A towed underwater camera hangs from this part, 60 a year: it takes up to 2 kN from ahead, above or the side through an 8 mm bow shackle (jaw 16 mm, wire 7.2 mm, eyes 16 mm across, bow 28 mm wide inside, crown 39 mm from the pin), and must hold the 19 mm electric cable against 210 N. It stands on top of a PVC pressure hull, 168.3 mm across, which must not be pierced, on two 4 mm dowels that project 5 mm and lie 74 mm apart; from the front dowel, the shackle pin belongs 20 to 35 mm forward, and the cable enters the hull 232 mm aft, its axis 11 mm above the surface. There is room for 80 mm forward, 200 mm aft, 50 mm to each side and 100 mm up. The shackle should swing from level to at least 30° up, pass a 16 mm rope and never pinch the cable.

One piece serves shackle and cable, milled from PVC sheet so that it can be cemented and welded to the hull. The foot, 38 by 222 mm, is hollowed to fit. A 2 kN pull straight up acts at the crown of the stopped shackle, 32 mm ahead of the pin, and loads the foot's front edge with about 1.0 MPa.

The pin sits 26 mm ahead of the front dowel in a 15 mm web, which fits the 16 mm jaw. A 12 mm hole takes a bush. A 2 kN pull straight up on the stopped shackle loads it with about 2,400 N, since the lands push back on the legs: 2,400/(12 × 15) = 13 MPa. With the shackle level, 19 mm stay free between web and crown for the rope.

Above the web a 34 mm sleeve slopes 6° down toward the cable's entry. Its 21 mm bore widens to 24 mm over the last 80 mm, where the cable is potted behind a step. The mouth is rounded to 3 mm.

Cheeks under the mouth carry flat lands that stop the shackle's legs at 34°. The crown then stands 21 mm from the mouth's upper lip, which leaves the 19 mm cable free; a stop at 38° would leave only 18.8 mm and pinch it. A full snatch straight up with the body level dents these lands: with a lever of 32 mm against their 17 mm, it presses 2,000 × 32/17 = 3,800 N onto two lands of 3.5 by 8 mm, or 68 MPa, about where PVC yields. Once the 7.2 mm wire bears on their full width it has sunk in 0.5 mm; from 1 mm on, the crown would pinch the cable. Repeated snatches and side pulls need testing.

The model, in CadQuery:

```python
"""Tow fitting."""

import math
import cadquery as cq

HULL_D, HULL_WALL = 168.3, 11  # HULL_WALL: here only how far the blank reaches below the hull's surface before it is hollowed
HULL_R = HULL_D / 2
HULL_FRONT, HULL_REAR = 27, 472
HULL_L = HULL_REAR - HULL_FRONT
DOWEL_D = 4
DOWEL_L = 10
SLEEVE_H = 37
SLEEVE_SLOPE = 6
SLEEVE_D, SLEEVE_L, SLEEVE_BORE, SLEEVE_MOUTH = 34, 210, 21, 3  # SLEEVE_MOUTH: the radius that the cable bends over
ANCHOR_D, ANCHOR_L = 24, 80  # the cable is potted behind a step, so that a pull on the cable ends in the fitting
WEB_HOLLOWS, WEB_TOE, WEB_BITE = (24, 7), 1.5, 0.1  # radius of the web's hollow flanks at the front and the rear, the land at their foot, and how far they run into the sleeve
FOOT_W, FOOT_AHEAD, FOOT_NOSE_R, FOOT_H, WEB_FRONT_R = 38, 15, 16, 2, 10  # the web's front sweeps into the foot, which ends ahead of the mouth
FITTING_DOWELS = (40, 114)  # from the mouth
PIN_AFT, PIN_H, LUG_T = 14, 12, 15  # from the mouth; the web is thinned there for the shackle's jaw, and the rope passes between web and crown
EYE_ROOM = PIN_H - FOOT_H
BUSH_D = 12
SHACKLE_PIN = 8
SHACKLE_WIRE_R = 0.45 * SHACKLE_PIN
BOW_REACH = 39
SWING_RANGE = (-12, 34)  # degrees above level; with a stop at 38 the crown would pinch the cable against the mouth's upper lip
CHEEK_W, LAND_W = 37.5, 3.5
EYE_ROOT, LAND_ROOT = 3, 5  # radii from the web into the cheek, and beside the land: PVC cracks from a sharp corner
LAND_FLOOR = CHEEK_W / 2 - LAND_W - LAND_ROOT
CHEEK_L, CHEEK_DROP, CHEEK_H = 8, 6, 15  # a cheek's flat side reaches so far aft, and begins so far under the sleeve's axis
CHEEK_LEAN, CHEEK_TAPER = 15, 20  # degrees: it runs out upward into the sleeve, and aft into the web


def tan(degrees):
    return math.tan(math.radians(degrees))


def polar(radius, degrees):
    return radius * math.cos(math.radians(degrees)), radius * math.sin(math.radians(degrees))


def seat_on_hull(piece, foot, dowels):
    """Trims the piece in hand to its foot, hollows that to the hull and drills it for its dowels."""
    hull = cq.Workplane("XZ", origin=(-HULL_R, 0, 0)).circle(HULL_R).extrude(HULL_L, both=True)
    depth = DOWEL_L / 2 + 1
    holes = (
        cq.Workplane("YZ")
        .pushPoints([(y, 0) for y in dowels])
        .circle(DOWEL_D / 2)
        .extrude(depth, both=True)
    )
    return piece.intersect(foot).cut(hull).cut(holes)


SLEEVE_AXIS = cq.Location((SLEEVE_H, 0, 0), (0, 0, SLEEVE_SLOPE)) * cq.Location((0, 0, 0), (-90, 0, 0))  # in the tow fitting, whose x runs outward and y aft from the mouth; z runs aft along it
WEB_ENDS = (-FOOT_AHEAD - 2, SLEEVE_L + 4)


def web_hollow(end):
    """At the front (0) or the rear (1), a flank's hollow lies between sleeve and hull: its centre, and its angle from the sleeve's top."""
    height = SLEEVE_H - WEB_ENDS[end] * tan(SLEEVE_SLOPE)
    apart, to_sleeve, to_hull = HULL_R + height, SLEEVE_D / 2 - WEB_BITE + WEB_HOLLOWS[end], HULL_R + WEB_TOE + WEB_HOLLOWS[end]
    turn = 180 - math.degrees(math.acos((apart ** 2 + to_sleeve ** 2 - to_hull ** 2) / (2 * apart * to_sleeve)))
    x, z = polar(to_sleeve, turn)
    return cq.Vector(height + x, WEB_ENDS[end], z), turn


def fitting_foot():
    return (
        cq.Workplane("YZ", origin=(-HULL_WALL, 0, 0))
        .center(-FOOT_AHEAD, 0)
        .rect(FOOT_AHEAD + WEB_ENDS[1], FOOT_W, centered=(False, True))
        .extrude(2 * HULL_R)
        .edges("|X and <Y")
        .fillet(FOOT_NOSE_R)
    )


def mouth_y(height):
    return (height - SLEEVE_H) * tan(SLEEVE_SLOPE)


def ahead_of_mouth():
    """All that lies ahead of the mouth and above the foot."""
    top, front = SLEEVE_H + SLEEVE_D, WEB_ENDS[0] - WEB_FRONT_R
    return (
        cq.Workplane("XY", origin=(0, 0, -FOOT_W))
        .polyline([(FOOT_H, front), (top, front), (top, mouth_y(top)), (FOOT_H, mouth_y(FOOT_H))])
        .close()
        .extrude(2 * FOOT_W)
        .edges(cq.selectors.NearestToPointSelector((FOOT_H, mouth_y(FOOT_H), 0)))
        .fillet(WEB_FRONT_R)
    )


LAND = cq.Location((PIN_H, PIN_AFT, 0), (0, 0, SWING_RANGE[1])) * cq.Location((SHACKLE_WIRE_R, 0, 0))  # on top of a leg at its stop; y runs along the leg, toward the pin


def shackle_room():
    """On one side of the web, the room for an eye of the shackle, and for its leg up to the land."""
    eye = (
        cq.Workplane("XY", origin=(0, 0, LUG_T / 2))
        .center(PIN_H, (PIN_AFT - FOOT_AHEAD) / 2)
        .slot2D(PIN_AFT + FOOT_AHEAD + 2 * EYE_ROOM, 2 * EYE_ROOM, 90)
        .extrude(FOOT_W)
        .faces("<Z")
        .edges()
        .fillet(EYE_ROOT)
    )
    leg = (
        cq.Workplane(cq.Plane(LAND * cq.Location((0, 0, LAND_FLOOR), (90, 0, 0))))
        .moveTo(-EYE_ROOM, 0)
        .lineTo(-LAND_ROOT, 0)
        .tangentArcPoint((0, LAND_ROOT), relative=False)
        .lineTo(0, FOOT_W)
        .lineTo(-EYE_ROOM, FOOT_W)
        .close()
        .extrude(BOW_REACH)
    )
    return eye.union(leg)


def cheeks():
    """A block along the sleeve, whose sides lean in at the top and taper aft; its underside lies in the room for the shackle's eyes."""
    half = CHEEK_W / 2
    section = [(-CHEEK_DROP - CHEEK_H, half), (-CHEEK_DROP, half), (CHEEK_DROP, half - 2 * CHEEK_DROP * tan(CHEEK_LEAN))]
    plan = [(half, -FOOT_AHEAD), (half, CHEEK_L), (LUG_T / 2, CHEEK_L + (half - LUG_T / 2) / tan(CHEEK_TAPER))]
    tapered = (
        cq.Workplane("YZ")
        .polyline(plan + [(-y, z) for y, z in reversed(plan)])
        .close()
        .extrude(SLEEVE_H, both=True)
    )
    block = (
        cq.Workplane("XY", origin=(0, 0, -FOOT_AHEAD))
        .polyline([(x, -y) for x, y in section] + section[::-1])
        .close()
        .extrude(FOOT_AHEAD + plan[-1][1])
        .intersect(tapered)
    )
    return cq.Workplane(obj=block.val().moved(SLEEVE_AXIS))


(front, front_turn), (rear, rear_turn) = web_hollow(0), web_hollow(1)
neck = [(SLEEVE_H - y * tan(SLEEVE_SLOPE) + polar(SLEEVE_D / 2, turn)[0], y) for y, turn in zip(WEB_ENDS, (front_turn, rear_turn))]
bore, anchor, step = SLEEVE_BORE / 2, ANCHOR_D / 2, SLEEVE_L - ANCHOR_L

web = (
    cq.Workplane("XY")
    .polyline([(-HULL_WALL, WEB_ENDS[0]), *neck, (-HULL_WALL, WEB_ENDS[1])])
    .close()
    .extrude(FOOT_W / 2 + 1, both=True)
)
sleeve = (
    cq.Workplane(cq.Plane(SLEEVE_AXIS))
    .workplane(offset=-FOOT_AHEAD)
    .circle(SLEEVE_D / 2)
    .extrude(FOOT_AHEAD + WEB_ENDS[1])
)
flank = cq.Workplane(obj=cq.Solid.makeCone(*WEB_HOLLOWS, (rear - front).Length, front, rear - front))
behind = (
    cq.Workplane(cq.Plane(SLEEVE_AXIS))
    .workplane(offset=SLEEVE_L)
    .rect(2 * SLEEVE_D, 2 * FOOT_W)
    .extrude(SLEEVE_D)
)
jaw = shackle_room()

bend_x, bend_y = polar(SLEEVE_MOUTH, 225)
cable_room = (
    cq.Workplane(cq.Plane(SLEEVE_AXIS * cq.Location((0, 0, 0), (90, 0, 0))))
    .moveTo(0, -1)
    .lineTo(bore + SLEEVE_MOUTH, -1)
    .lineTo(bore + SLEEVE_MOUTH, 0)
    .threePointArc((bore + SLEEVE_MOUTH + bend_x, SLEEVE_MOUTH + bend_y), (bore, SLEEVE_MOUTH))
    .lineTo(bore, step)
    .lineTo(anchor, step)
    .lineTo(anchor, SLEEVE_L + 1)
    .lineTo(0, SLEEVE_L + 1)
    .close()
    .revolve(360, (0, 0, 0), (0, 1, 0))
)
bush = cq.Workplane("XY").center(PIN_H, PIN_AFT).circle(BUSH_D / 2).extrude(FOOT_W, both=True)

fitting = (
    web.union(sleeve)
    .cut(flank)
    .cut(flank.mirror("XY"))
    .union(cheeks())
    .cut(behind)
    .cut(ahead_of_mouth())
    .cut(jaw)
    .cut(jaw.mirror("XY"))
    .cut(cable_room)
    .cut(bush)
)

result = seat_on_hull(fitting, fitting_foot(), FITTING_DOWELS)
```
